- One layer of the iron stack of a 15 Nm, ten-pole servo motor; the stack is 60 mm long and works at 250 Hz, for short moves at 500 Hz.
- Rotor inside: 102.8 mm across its banding.
- Housing outside: aluminium, bored 172 mm at 20 °C. The stack must stay gripped with the housing at 100 °C and the iron at 110 °C.
- Winding: twelve coils, one to a tooth, each of 24 turns of 1.66 mm wire, laid by a needle that enters from the bore.
- Insulating end caps locate by 2.5 mm pegs, 78.5 mm from the axis on each tooth's centre line.
- The stacking fixture lines the layers up by a 4 mm key at the outer edge.
- Stacks for 3,000 motors a year.

At 250 to 500 Hz the iron must be thin, resistive and insulated, so I take M400-50A strip of 0.5 mm with bonding varnish. That makes 120 sheets a stack and 360,000 a year, which pays for a progressive die.

The bore is 104 mm, for a running gap of 0.6 mm. The teeth are 16 mm wide. Each tooth's flux splits two ways behind it, so the yoke needs half of that, and about 8 mm stand behind the slots. The teeth stay in one ring, which leaves no joints for the flux to cross; the 4 mm slot mouths let the wire in.

Outside, the sheet measures 172.25 mm. When hot, the housing outgrows the iron by about 0.14 mm, so 0.11 mm of the 0.25 mm shrink is left. Twelve 2.6 mm holes take the pegs, and one notch, 4.2 mm wide, takes the fixture's key.

The part in CadQuery (millimetres):

```python
"""Stator sheet."""

from math import cos, radians, sin
import cadquery as cq

SHEET_T = 0.5
STATOR_OD, STATOR_BORE, STATOR_SHRINK = 172, 104, 0.25
NOTCH_W, NOTCH_FLOOR = 4.2, 83  # takes the key of the stacking and shrinking fixtures
TEETH = 12
TOOTH_W = 16
SHOE_BACK = 56.5
SLOT_FLOOR = 75.5
SLOT_MOUTH = 4
SLOT_R = 0.6
PEG_R = 78.5
PEG_D = 2.5
PEG_PLAY = 0.1


def turned_by(point, angle):
    """A point (x, y), turned about the origin."""
    c, s = cos(radians(angle)), sin(radians(angle))
    return (point[0] * c - point[1] * s, point[0] * s + point[1] * c)


HALF_PITCH = 180 / TEETH

MOUTH_END = (SHOE_BACK - SLOT_MOUTH / 2 * sin(radians(HALF_PITCH))) / cos(radians(HALF_PITCH))

# One side of a slot that lies along x: mouth, back of the shoe, flank of the tooth, floor
SLOT_WALL = [
    (STATOR_BORE / 2 - 2, -SLOT_MOUTH / 2),
    (MOUTH_END, -SLOT_MOUTH / 2),
    turned_by((SHOE_BACK, TOOTH_W / 2), -HALF_PITCH),
    turned_by((SLOT_FLOOR, TOOTH_W / 2), -HALF_PITCH),
    (SLOT_FLOOR / cos(radians(HALF_PITCH)), 0),
]
SLOT = SLOT_WALL + [(x, -y) for x, y in SLOT_WALL[-2::-1]]

slot = cq.Workplane("XY").polyline(SLOT).close().extrude(SHEET_T)
slot = slot.edges("|Z and >X").fillet(2)
slot = slot.edges("|Z").filter(lambda e: abs(e.Center().y) > SLOT_MOUTH).fillet(SLOT_R)

notch = (
    cq.Workplane("XY")
    .box(STATOR_OD / 2 + 1.2 - NOTCH_FLOOR, NOTCH_W, SHEET_T, centered=(False, True, False))
    .edges("|Z and <X")
    .fillet(0.5)
    .translate((NOTCH_FLOOR, 0, 0))
)

part = (
    cq.Workplane("XY")
    .circle((STATOR_OD + STATOR_SHRINK) / 2)
    .circle(STATOR_BORE / 2)
    .polarArray(PEG_R, 0, 360, TEETH)
    .circle((PEG_D + PEG_PLAY) / 2)
    .extrude(SHEET_T)
    .cut(notch)
)
for i in range(TEETH):
    part = part.cut(slot.rotate((0, 0, 0), (0, 0, 1), HALF_PITCH + i * 360 / TEETH))

result = part
```
